This wheel turns the work table of a hand-cranked rotary table. Measure down from the table's flat underside, which has a register 54.04 mm across and 5 mm long, and four M5 threads on a 66 mm circle.

A nitrided steel worm must turn the table 4 degrees a turn. It is single-start, right-hand, module 1, 20 degrees, 14 mm in pitch diameter and 16 mm over its tips. Its axis passes 52 mm from the table's axis, 19.5 mm down. Worm and wheel share 0.08 mm of backlash equally. To free the table, the worm moves 2.5 mm out and must clear the wheel.

The oily gear room is 109 mm across and at least 30 mm deep. A fixed hub, 62 mm across, rises inside it to 12 mm below the table.

Cranking against tight clamps puts 65 Nm on the wheel. We need 1,500 a year.

Four degrees a turn means 90 teeth, so at module 1 the pitch diameter is 90 mm. Aluminium bronze runs well against a hard steel worm. The wheel is turned from cast tube, and its teeth are then hobbed in one holding, with a hob of the worm's pitch diameter, fed straight in.

The teeth are 10 mm wide and curve round the worm, so they touch it along lines. With 93 mm outside and a throat of 6 mm radius, they clear the withdrawn worm by 0.35 mm.

The wheel is a cup, 24.5 mm high and 76 mm inside, to reach the worm round the hub. Its 4.5 mm web and 5 mm screw heads fit in the 12 mm above the hub. The 54 mm bore presses onto the register, 0.04 mm tight, which centres the teeth.

At worst, 65 Nm / 45 mm = 1,440 N shears one tooth, 1.53 x 10 mm at the pitch line, with 94 MPa. That is near its estimated limit.

The model, in build123d:

```python
"""Worm wheel."""

from functools import cache
from math import atan2, degrees, hypot, pi, radians, sqrt, tan
from build123d import *

EDGE = 0.5
CLEAR = {3: 3.4, 5: 5.5, 6: 6.6}  # clearance holes
SCREWS, SCREW_TURN = 4, 45      # on each bolt circle
RIM_Z = 48
REGISTER_D = 54
MODULE, TEETH, WORM_D, PRESSURE, BACKLASH = 1, 90, 14, 20, 0.08
LEAD = pi * MODULE
WORM_Y = (MODULE * TEETH + WORM_D) / 2
WORM_Z = 28.5
WORM_TIP = WORM_D / 2 + MODULE
WHEEL_R, THROAT_R = MODULE * (TEETH / 2 + 1.5), WORM_D / 2 - MODULE
WHEEL_W, WHEEL_BODY, WHEEL_CUP, WHEEL_WEB, WHEEL_PCD = 10, 43, 38, 4.5, 66
WHEEL_H = RIM_Z - WORM_Z + WHEEL_W / 2


def chamfered(points):
    """The corners of an outline; a third number chamfers that corner."""
    out = []
    for k, point in enumerate(points):
        here = Vector(*point[:2])
        if len(point) == 2:
            out.append(point)
        else:
            out += [tuple(here + (Vector(*points[j][:2]) - here).normalized() * point[2])[:2] for j in (k - 1, (k + 1) % len(points))]
    return out


def section(points, plane=Plane.XZ):
    """A closed outline on a plane; on XZ it is the (radius, z) section of a turned piece."""
    return plane * Face(Wire.make_polygon(chamfered(points)))


def bolt_circle(d, turn=SCREW_TURN):
    return PolarLocations(d / 2, SCREWS, turn)


def wheel_flank(z, side):
    """Root, middle and tip of the flank that the worm rolls into the wheel, at z from its middle plane."""
    pitch_r, slope, points = MODULE * TEETH / 2, tan(radians(PRESSURE)), []
    root, top = sqrt((WORM_TIP + 0.4 * MODULE) ** 2 - z ** 2), WORM_Y - WHEEL_R - 0.2
    for u in root, (root + top) / 2, top:       # from the worm's axis toward the wheel
        r = hypot(u, z)
        along = side * ((LEAD + BACKLASH) / 4 - (r - WORM_D / 2) * slope) + MODULE / 2 * atan2(z, u)
        touch = (u - WORM_D / 2) / (side * slope * u / r + MODULE / 2 * z / r ** 2)
        points.append(Vector(WORM_Y - u, touch).rotate(Axis.Z, degrees((along - touch) / pitch_r)))
    return points


@cache
def make_worm_wheel():
    """A bronze cup, teeth down; they are throated, and touch the worm along lines.
    z = 0 is the lower face of the teeth, and the table's underside lies at z = WHEEL_H, 24.5 up.
    RIM_Z (that underside) and WORM_Z (the worm's axis) are heights above the rotary table's sole."""
    with BuildPart() as wheel:
        revolve(section([(WHEEL_CUP, 0, EDGE), (WHEEL_R, 0, EDGE), (WHEEL_R, WHEEL_W), (WHEEL_BODY, WHEEL_W), (WHEEL_BODY, WHEEL_H, EDGE),
                         (REGISTER_D / 2, WHEEL_H, EDGE), (REGISTER_D / 2, WHEEL_H - WHEEL_WEB), (WHEEL_CUP, WHEEL_H - WHEEL_WEB)]), Axis.Z)
        with Locations((0, 0, WHEEL_W / 2)):
            Torus(WORM_Y, THROAT_R, mode=Mode.SUBTRACT)
        with BuildPart(mode=Mode.PRIVATE) as gap:
            for k in range(-3, 4):
                z = k * (WHEEL_W / 2 + 0.1) / 3
                with BuildSketch(Plane.XY.offset(WHEEL_W / 2 + z)):
                    with BuildLine():
                        left, right = [ThreePointArc(*wheel_flank(z, side)) for side in (-1, 1)]
                        Line(left @ 0, right @ 0)
                        Line(left @ 1, right @ 1)
                    make_face()
            loft()
        with PolarLocations(0, TEETH):
            add(gap, mode=Mode.SUBTRACT)
        with bolt_circle(WHEEL_PCD):
            Hole(CLEAR[5] / 2)
    return wheel.part


result = make_worm_wheel()
```
